A small steering servo is closed from below by this cover, which also backs up the motor and the circuit board. z = 0 is the servo's base; x is from its middle.

- Case rim above: 36.7 × 15.5 mm outside, 34.7 × 13.5 mm inside, at z = 1.7. Screw bosses, level with the rim, fill its four inner corners, beyond x = ±15 and y = ±4.3.
- Four 1.6 mm screws at (±16.6, ±5.9), with heads 3 mm across and 0.9 mm high. Nothing may stand below z = 0.
- Motor on x = −9.65: 12 mm can, 10 mm across its x flats, ending at z = 1.7; rear boss down to z = 1.0. It must not shift back by more than 0.3 mm.
- Board around x = 6.2, 16.2 × 12.8 mm, underside z = 4. Its controller reaches down to about z = 2.2; a foam pad, 8 × 9 × 2 mm, stands on this cover and presses that upward.
- A grommet, 7 mm wide, reaches down to z = 1.1 inside the +x end.
- Fitting it end for end must be noticed at once.
- Dry use, 0 to 40 °C; 50,000 a year.

With only 1.7 mm between base and rim, the cover is a shallow tray with a 1 mm floor. PA6-GF30 keeps it flat under four screws, and moulding gives lips, posts and recesses in one shot.

The corners are relieved by 0.9 mm so the heads finish flush, which leaves 0.8 mm under each head. Lips 0.8 mm thick locate the cover inside the case along both sides and at the motor end. The other end has none, because the grommet sits there.

Under the motor the floor is sunk by 0.2 mm, which puts it 0.2 mm behind the rear boss: clear in normal use, but a backstop if the motor moves.

Four posts end 0.2 mm below the board, so the foam does the pressing and the posts only limit travel. One post carries a 2 mm key. If the cover is turned end for end, the key stands on the motor and holds the cover about 2 mm open.

CAD program (CadQuery, mm):

```python
"""Bottom cover."""

import math
import cadquery as cq

CASE_L, CASE_W, CORNER_R = 36.4, 15.2, 0.9
WALL, DRAFT = 1.0, 0.6
LOW_SEAM_Z, SEAM_Z = 1.7, 16.4
LEAD_IN, BLEND_R = 0.3, 0.3
LIP_T, LIP_H, LIP_PLAY, END_LIP_L = 0.8, 1.0, 0.05, 7.0  # locating lips
FLOOR_LIP = (-3.5, 14)
FLOOR_T, RELIEF_X, RELIEF_Y, RELIEF_H, RELIEF_R = 1.0, 15.0, 4.3, 0.9, 1.0
SCREW_X = 16.6
SCREW_Y = 5.9
MOTOR_WELL_DEPTH, COVER_KEY_L = 0.2, 2.0
SCREW_HOLE_D = 1.8
FINE_CENTRES, LAST_CENTRES = 7.0, 8.75
OUTPUT_X = 6.1
CENTRE_X = OUTPUT_X - LAST_CENTRES
MOTOR_X = CENTRE_X - FINE_CENTRES
MOTOR_D = 12
MOTOR_AF = 10
BOARD_Z = 4.0
BOARD_RIB_X = (-0.6, 12.8)
BOARD_RIB_Y = 5.4
BOARD_POST = (1.2, 1.0)
BACKSTOP_GAP = 0.2
FLANGE = 0.6
SCREWS = [(sx * SCREW_X, sy * SCREW_Y) for sx in (1, -1) for sy in (1, -1)]


def tan(degrees):
    return math.tan(math.radians(degrees))


def polar(radius, radians):
    return radius * math.cos(radians), radius * math.sin(radians)


def level(z):
    return cq.Workplane("XY", origin=(0, 0, z))


FLARE = (SEAM_Z - LOW_SEAM_Z) * tan(DRAFT)
BASE_L, BASE_W = CASE_L + 2 * FLARE, CASE_W + 2 * FLARE


def motor_can(grow, z, height):
    """The motor's can, larger by grow all round."""
    flats = level(z).center(MOTOR_X, 0).rect(MOTOR_AF + 2 * grow, 2 * MOTOR_D).extrude(height)
    return level(z).center(MOTOR_X, 0).circle(MOTOR_D / 2 + grow).extrude(height).intersect(flats)


def lip(length, at, turn, z, height):
    """A locating lip whose outer face, toward turn, passes through at and has a lead-in."""
    plane = cq.Plane(
        origin=(*at, z),
        xDir=(*polar(1, math.radians(turn)), 0),
        normal=(*polar(1, math.radians(turn - 90)), 0),
    )
    return (
        cq.Workplane(plane)
        .polyline([(-LIP_T, 0), (0, 0), (0, height - LEAD_IN), (-LEAD_IN, height), (-LIP_T, height)])
        .close()
        .extrude(length / 2, both=True)
    )


cover = level(0).rect(BASE_L, BASE_W).extrude(LOW_SEAM_Z).edges("|Z").fillet(CORNER_R + FLARE)

# Corner reliefs for the screw heads
reliefs = (
    level(0)
    .rarray(BASE_L, BASE_W, 2, 2)
    .rect(BASE_L - 2 * RELIEF_X, BASE_W - 2 * RELIEF_Y)
    .extrude(RELIEF_H)
    .edges("|Z")
    .fillet(RELIEF_R)
)
cover = cover.cut(reliefs)
cover = cover.cut(level(0).pushPoints(SCREWS).circle(SCREW_HOLE_D / 2).extrude(LOW_SEAM_Z))

# Tray
for length, width in (
    (2 * (RELIEF_X - WALL), BASE_W - 2 * WALL - 4 * LIP_PLAY),
    (BASE_L - 2 * WALL - 4 * LIP_PLAY, 2 * (RELIEF_Y - FLANGE)),
):
    cover = cover.cut(
        level(FLOOR_T).rect(length, width).extrude(LOW_SEAM_Z - FLOOR_T).edges("|Z").fillet(BLEND_R)
    )

# Lips inside the middle case
(x0, x1), lip_h = FLOOR_LIP, LOW_SEAM_Z + LIP_H - FLOOR_T
for side in (1, -1):
    at = ((x0 + x1) / 2, side * (BASE_W / 2 - WALL - 2 * LIP_PLAY))
    cover = cover.union(lip(x1 - x0, at, side * 90, FLOOR_T, lip_h))
cover = cover.union(lip(END_LIP_L, (WALL + 2 * LIP_PLAY - BASE_L / 2, 0), 180, FLOOR_T, lip_h))

# Well under the motor, whose floor backs its rear boss
cover = cover.cut(motor_can(BACKSTOP_GAP, FLOOR_T - MOTOR_WELL_DEPTH, LOW_SEAM_Z))

# Backstops of the board; one carries a key, which stands on the motor and holds the cover 2 mm off if it is the wrong way round
backstop_h = BOARD_Z - BACKSTOP_GAP - FLOOR_T
posts = (
    level(FLOOR_T)
    .pushPoints([(x, side * (BOARD_RIB_Y + BOARD_POST[1] / 2)) for x in BOARD_RIB_X for side in (1, -1)])
    .rect(*BOARD_POST)
    .extrude(backstop_h)
)
key = (
    level(FLOOR_T)
    .center(BOARD_RIB_X[1], BOARD_RIB_Y - COVER_KEY_L / 2)
    .rect(BOARD_POST[0], COVER_KEY_L)
    .extrude(backstop_h)
)
cover = cover.union(posts).union(key)

result = cover
```
